This seal keeps carbon dioxide at 15 mmHg in the abdomen while a camera tube slides through it. The tube is 8 mm across and moves 40 mm at up to 10 mm/s. An 8 mm obturator goes through the same seal beforehand. The gas is below.

Take the tube's axis and the underside of the seal's rim as datum. The rim lies in a round pocket of 16.3 mm, on the 1 mm thick silicone flange of a valve. A rigid ring closes from above and leaves 2.55 mm for that flange and your rim together; its hole is 8.6 mm. Below the rim, the valve is 11.6 mm across inside for 3 mm and then narrows slowly. Grease is allowed. We need 20,000 a year, each used for one operation.

One lip has to close on two 8 mm shafts, so its bore is 7.4 mm, which stretches it by 0.6 / 7.4 = 8%. I press it in silicone and grease it, since it slides. The grease is a medical PFPE grease, because silicone grease would swell the silicone and slacken the lip.

The lip hangs from the rim as a cone that narrows toward the gas. Pressure acts on its outside and pushes it onto the tube, so the stretch alone doesn't have to do the sealing. At its end the wall is 0.75 mm thick, and the sealing band is 0.4 mm high. Above the band the bore opens to 9.8 mm, so only the lip touches the tube.

The rim is 16 mm across and 2 mm thick. With the valve's flange it makes 3 mm in a 2.55 mm space, and this squeeze seals both outer edges. The cone's root is 11.4 mm and enters the valve's 11.6 mm bore. The mould halves meet at the rim and at the lip's end face. The second split runs along the sealing band's lower edge, so flash there stands inward, toward the tube. It must be trimmed flush with the band's 7.4 mm bore, with no nick in the band and no loose shred left.

The model, in build123d:

```python
"""Tube seal. Greased lip seal, which the gas presses onto the tube, or onto the 8 mm obturator that the trocar is placed with."""

from build123d import *

SEAL_D = 16
SEAL_T = 2
TUBE_D = 8


def turned(profile, on=Plane.XY, mode=Mode.ADD):
    """Revolves the outline (radius, height) about the plane's normal."""
    outline = Wire.make_polygon([on.from_local_coords((r, 0, h)) for r, h in profile])
    revolve(Face(outline), Axis(on.origin, on.z_dir), mode=mode)


lip = TUBE_D / 2 - 0.3
with BuildPart() as seal:
    turned([(SEAL_D / 2, SEAL_T), (SEAL_D / 2, 0), (5.7, 0), (lip + 0.75, -3.4), (lip, -3.4), (lip, -3), (4.9, 0.2), (4.9, SEAL_T)])

result = seal.part
```
